The upper arm of our robot is a milled aluminium channel with the cable harness inside. It needs a removable lid that also stiffens it against twist. Quantity: 150 a year.

Measure along the arm from the shoulder axis. The channel is 60 mm wide with 6 mm walls. Its top is open all along; the deep part to be closed runs from 80 to 220 mm, and the ends, which hold the joints' screws, stay open. Ten M3 threads, 7 deep, sit in the wall tops: five a side, 27 mm from the centreline, from 78 to 222 mm at 36 mm pitch.

The arm twists with up to 82 N m, the base drive's peak, when the upper arm stands upright, the forearm is level and the hand is held fast. The closed section encloses about 1,800 mm². A plastic cover surrounds everything at 73 mm radius from the arm's centre, and the wall tops lie 62 mm from that centre. It is dry inside. The lid comes off whenever the harness is serviced.

Twist sends a shear flow of 82,000 / (2 x 1,800) = 22.8 N/mm round the section. A flat 2 mm sheet carries that at under 12 MPa, so the lid needs no ribs or bends. With screws alone, each would have to take 22.8 x 36 = 820 N. Clamped with 2 kN at friction 0.1, it holds only 200 N, so the lid would slip in its holes from 20 N m on.

So eight dowel pins, 3 x 10 mm, carry the twist, midway between the screws. They are pressed 7 mm into the wall tops and stand 3 mm out, so that the lid bears on their full diameter and not on their chamfers. We ask the channel's designer for their holes, 8 mm deep. With the lid screwed down, these are drilled and reamed through lid and walls together at 2.98 mm, and then the lid's alone to 3.02 mm, so that it still lifts off. A lid then fits only its own channel, one way round, so both are marked with the arm's number at the shoulder end. Each pin takes 820 N along the arm, and those at the ends 22.8 x 54 / 2 = 615 N across it as well. That is 1,030 N at most, or 170 MPa on the side of a hole; 5052-H32 yields at about 190 MPa.

The cover sets the thickness. With 2 mm, the lid's edges lie √(64² + 31.5²) = 71.3 mm from the arm's centre, 1.7 mm clear. A 3 mm sheet would leave only 0.8 mm. The screws must have button heads: 1.65 mm high, they reach 71.5 mm on the 2 mm lid, 1.5 mm clear. Cap heads, 3 mm high, would touch the cover. The pins reach √(65² + 28.5²) = 71.0 mm, 2 mm clear.

The blank is 156 x 63 mm with 2 mm corners, and it covers the deep part with 8 mm over at each end. Its ten screw holes are 3.4 mm, which allows for the pitch error of two rows. Laser-cut 5052 needs no tool, and tumbling takes the burr off an edge that hands and cables will meet.

The part in FreeCAD (millimetres):

```python
"""Beam lid. x runs along the arm from the shoulder axis; z = 0 is the lid's underside, on the wall tops."""

import FreeCAD as App
import Part
from FreeCAD import Vector

CLEARANCE = {2.5: 2.9, 3: 3.4, 4: 4.5, 5: 5.5, 8: 9}
LID_PIN, PRESS = 3, 0.02  # a dowel pin's hole is that much smaller in the wall top, and that much larger in the lid


class BEAM:
    half = 30
    wall = 6
    lid = 2
    lid_from = 72
    lid_to = 228
    lid_screws = 5


def lid_holes():
    first, last = BEAM.lid_from + 6, BEAM.lid_to - 6
    return [(first + k * (last - first) / (BEAM.lid_screws - 1), s * (BEAM.half - BEAM.wall / 2)) for k in range(BEAM.lid_screws) for s in (-1, 1)]


def lid_pins():
    """Midway between the screws of each row."""
    holes = lid_holes()
    return [((x + next_x) / 2, y) for (x, y), (next_x, _) in zip(holes, holes[2:])]


width = 2 * BEAM.half + 3
lid = Part.makeBox(BEAM.lid_to - BEAM.lid_from, width, BEAM.lid, Vector(BEAM.lid_from, -width / 2, 0))
lid = lid.makeFillet(2, [e for e in lid.Edges if abs(e.CenterOfMass.z - BEAM.lid / 2) < 1e-6])

holes = [Part.makeCylinder(CLEARANCE[3] / 2, BEAM.lid + 2, Vector(x, y, -1)) for x, y in lid_holes()]
# not laser-cut: reamed together with the channel
holes += [Part.makeCylinder((LID_PIN + PRESS) / 2, BEAM.lid + 2, Vector(x, y, -1)) for x, y in lid_pins()]

result = lid.cut(holes)
Part.show(result)
```
